At up to 3,000 rpm this shaft takes a robot motor's 7 N m peak into a gear, with 500 N across it, 18.6 mm ahead of the motor's flange face, and 100 N along it. Ahead of that face it enters a splined sleeve (JIS D 2001 9.5 x 17 x 0.5, from 14 to 23) and carries a pressed flywheel (bore 12, from 0.5 to 12). Behind the face follow an oil seal for 15 mm from 0 to 7, a 15 x 11 bearing from 9.5, a pressed rotor pack of bore 17 from 29 to 97 with a locating tongue 4.85 wide, a brake hub of bore 15 from 103 to 115 with a 5 x 5 x 10 key and 2.5 N m, a 12 x 8 bearing from 139, and a resolver rotor of bore 9.52 from 152.5 to 168.5, held by an M8 x 0.75 nut. Yearly need: 12,000.

Everything slides on from one end or the other, so the shaft steps down both ways from a 20 mm collar behind the front bearing. It is turned from 42CrMo4.

The weakest place is the 8 mm neck behind the teeth, where the hob runs out. There 7 N m gives 7,000 / (π × 8³/16) = 70 MPa of shear, and 500 N at 10 mm gives 99 MPa of bending. A 1 mm fillet eases its rear end.

The front, from the tip to the seal's track, is induction-hardened against wear by sleeve and lip. Bearing, press and resolver seats are ground, and each has a relief 1.3 mm wide so that the wheel can reach the shoulder. The spline's tips are ground too, because the sleeve centres on them.

One shallow keyway, open to the rear, guides the rotor pack's tongue. A deeper one takes the brake's key. Grooves for two retaining rings lock the front bearing and the brake hub.

CAD program (FreeCAD, mm):

```python
"""Shaft."""

import math
import FreeCAD as App
import Part
from FreeCAD import Vector

FRONT_BEARING, FRONT_BEARING_AT = (15, 35, 11, 21.4), 9.5  # 6202
REAR_BEARING, REAR_BEARING_AT = (12, 28, 8, 17.1), 139  # 6001
SHAFT_RING_T = 1
SHAFT_GROOVE_D = 14.3
RING_PLAY = 0.1
SHEET_T = 0.5
SHEETS = 124
STACK_AT = 32
STACK_L = SHEET_T * SHEETS
STACK_END_AT = STACK_AT + STACK_L
CORE_D = 26.4
CORE_BORE = 17
CORE_KEYWAY_FLOOR = 7.6
PLATE_T = 3
FLYWHEEL_BORE = 12
FLYWHEEL_HUB_END_AT = -0.5
FLYWHEEL_PRESS = 0.02  # at 0.02 the flywheel's bore sees 300 MPa and holds over 20 N m; H6/r6 spans 0.012 to 0.034, and at its tight end the bore yields a little
TIP_AT, TEETH_END_AT, TIP_CHAMFER = -23, -14.2, 0.8
MODULE, TEETH, PRESSURE_ANGLE, PROFILE_SHIFT = 0.5, 17, 20, 0.8
TEETH_D, TEETH_ROOT_D = MODULE * (TEETH + 2 * PROFILE_SHIFT + 0.4), MODULE * (TEETH + 2 * PROFILE_SHIFT - 2.5)
HUB_AT = 103
HUB_L = 12
HUB_BORE = 15
KEY_W, KEY_L, KEYWAY_DEPTH = 5, 10, 3  # DIN 6885 A 5 x 5 x 10
RESOLVER_L = 16
RESOLVER_AT = 152.5
RESOLVER_BORE = 9.52
NUT_THREAD = 8
NUT_PITCH = 0.75
SHAFT_END_AT, SHAFT_CHAMFER, RELIEF_W, RELIEF_DEPTH, CENTRE_D, NECK_FILLET, TEETH_FILLET = 173.5, 0.4, 1.3, 0.25, 2.5, 1, 0.4
SHAFT_STEPS = {
    "teeth": (TEETH_D, TEETH_END_AT, False),
    "hob run-out": (8, -8.6, False),
    "flywheel seat": (FLYWHEEL_BORE + FLYWHEEL_PRESS, FLYWHEEL_HUB_END_AT, True),
    "front journal": (FRONT_BEARING[0] + 0.01, FRONT_BEARING_AT + FRONT_BEARING[2], True),
    "collar": (20, STACK_AT - PLATE_T, False),
    "core seat": (CORE_BORE + 0.06, STACK_END_AT + PLATE_T + 1, True),
    "hub shoulder": (16.6, HUB_AT, False),
    "hub seat": (HUB_BORE + 0.02, HUB_AT + HUB_L + 3, True),
    "brake passage": (14.5, REAR_BEARING_AT, False),
    "rear journal": (REAR_BEARING[0] + 0.01, REAR_BEARING_AT + REAR_BEARING[2] + 0.5, True),
    "resolver shoulder": (11.6, RESOLVER_AT, False),
    "resolver seat": (RESOLVER_BORE - 0.02, RESOLVER_AT + RESOLVER_L - 2, True),
    "thread": (NUT_THREAD, SHAFT_END_AT, False),
}
THREAD_RELIEF_D, THREAD_RELIEF_W = 6.8, 1.85


def tan(degrees):
    return math.tan(math.radians(degrees))


def polar(radius, degrees):
    return radius * math.cos(math.radians(degrees)), radius * math.sin(math.radians(degrees))


def lathe_section(points):
    """A half section (radius, z) to revolve about z."""
    corners = [Vector(r, 0, z) for r, z in points]
    return Part.Face(Part.makePolygon(corners + corners[:1]))


def ring_section(inside, outside, z0, z1):
    """The half section of a ring."""
    return lathe_section([(inside / 2, z0), (outside / 2, z0), (outside / 2, z1), (inside / 2, z1)])


def closed_on_axis(points):
    return lathe_section([(0, points[0][1]), *points, (0, points[-1][1])])


def shaft_steps():
    """Each step of the shaft as (name, diameter, from, to, ground); the last marks the ground seats that get a relief, so not the spline's tips."""
    starts = [TIP_AT] + [end for _, end, _ in SHAFT_STEPS.values()]
    return [(name, d, start, end, ground) for (name, (d, end, ground)), start in zip(SHAFT_STEPS.items(), starts)]


def shaft_outline():
    """The shaft as (radius, z). Each step but the hob run-out, the collar and the hub shoulder has a lead-in at its outer end."""
    points = []
    for name, d, start, end, _ in shaft_steps():
        r, c = d / 2, {"teeth": TIP_CHAMFER, "thread": NUT_PITCH, "hob run-out": 0, "hub shoulder": 0}.get(name, SHAFT_CHAMFER)
        if not c or name == "collar":
            points += [(r, start), (r, end)]
        elif end < STACK_AT:
            points += [(r - c, start), (r, start + c), (r, end)]
        elif name in ("core seat", "hub seat", "rear journal"):
            points += [(r, start), (r, end - 2 * c)]
        else:
            points += [(r, start), (r, end - c), (r - c, end)]
    return [p for p, q in zip(points, points[1:] + [(0, 0)]) if math.dist(p, q) > 1e-6]


def shaft_grooves():
    """The reliefs at the ground shoulders, the retaining rings' grooves and the thread's relief, as (diameter, from, to)."""
    reliefs = [(d - 2 * RELIEF_DEPTH, *((end - RELIEF_W, end) if end < STACK_AT else (start, start + RELIEF_W))) for _, d, start, end, ground in shaft_steps() if ground]
    thread_at = SHAFT_STEPS["resolver seat"][1]
    rings = [(SHAFT_GROOVE_D, start, start + SHAFT_RING_T + RING_PLAY) for start in (FRONT_BEARING_AT - SHAFT_RING_T - RING_PLAY, HUB_AT + HUB_L)]
    return reliefs + rings + [(THREAD_RELIEF_D, thread_at, thread_at + THREAD_RELIEF_W)]


def tooth_gap():
    """One gap between the involute teeth, half a pitch from the x axis."""
    pitch_r, root_r = MODULE * TEETH / 2, TEETH_ROOT_D / 2
    base_r = pitch_r * math.cos(math.radians(PRESSURE_ANGLE))
    involute = lambda r: math.degrees(math.tan(a := math.acos(base_r / r)) - a)
    half_gap = lambda r: (90 - math.degrees(2 * PROFILE_SHIFT * tan(PRESSURE_ANGLE))) / TEETH - involute(pitch_r) + involute(r)
    radii = [root_r + (TEETH_D / 2 + 0.1 - root_r) * k / 4 for k in range(5)]
    flank = lambda side: [Vector(*polar(r, 180 / TEETH + side * half_gap(r)), TIP_AT) for r in radii]
    left, right = flank(1), flank(-1)
    left_curve, right_curve = Part.BSplineCurve(), Part.BSplineCurve()
    left_curve.interpolate(left)
    right_curve.interpolate(right)
    return Part.Face(Part.Wire([
        left_curve.toShape(),
        Part.makeLine(left[-1], right[-1]),
        right_curve.toShape(),
        Part.makeLine(right[0], left[0]),
    ]))


def keyway(floor, z0, z1):
    """A round-ended keyway towards +x, with the centres of its ends at z0 and z1."""
    r = KEY_W / 2
    outline = Part.Wire([
        Part.makeLine(Vector(floor, r, z0), Vector(floor, r, z1)),
        Part.Arc(Vector(floor, r, z1), Vector(floor, 0, z1 + r), Vector(floor, -r, z1)).toShape(),
        Part.makeLine(Vector(floor, -r, z1), Vector(floor, -r, z0)),
        Part.Arc(Vector(floor, -r, z0), Vector(floor, 0, z0 - r), Vector(floor, r, z0)).toShape(),
    ])
    return Part.Face(outline).extrude(Vector(KEY_W, 0, 0))


origin, axis = Vector(0, 0, 0), Vector(0, 0, 1)

shaft = closed_on_axis(shaft_outline()).revolve(origin, axis, 360)
neck_d, neck_end, _ = SHAFT_STEPS["hob run-out"]
for end, radius in ((neck_end, NECK_FILLET), (TEETH_END_AT, TEETH_FILLET)):
    corner = [e for e in shaft.Edges if isinstance(e.Curve, Part.Circle) and abs(e.Curve.Radius - neck_d / 2) + abs(e.Curve.Center.z - end) < 0.01]
    shaft = shaft.makeFillet(radius, corner)
for d, start, end in shaft_grooves():
    shaft = shaft.cut(ring_section(d, CORE_D, start, end).revolve(origin, axis, 360))
for end, way in ((TIP_AT, 1), (SHAFT_END_AT, -1)):  # centres
    shaft = shaft.cut(Part.makeCone(CENTRE_D / 2, 0, CENTRE_D / 2 / tan(30), Vector(0, 0, end), Vector(0, 0, way)))
gap = tooth_gap().extrude(Vector(0, 0, TEETH_END_AT + TEETH_FILLET - TIP_AT))
shaft = shaft.cut([gap.rotated(origin, axis, 360 * k / TEETH) for k in range(TEETH)])
key_at, key_reach = HUB_AT + HUB_L / 2, (KEY_L - KEY_W) / 2
shaft = shaft.cut(keyway(HUB_BORE / 2 - KEYWAY_DEPTH, key_at - key_reach, key_at + key_reach))  # keyway
shaft = shaft.cut(keyway(CORE_KEYWAY_FLOOR, STACK_AT, HUB_AT))  # keyway of the core, open to the rear

result = shaft.removeSplitter()
Part.show(result)
```
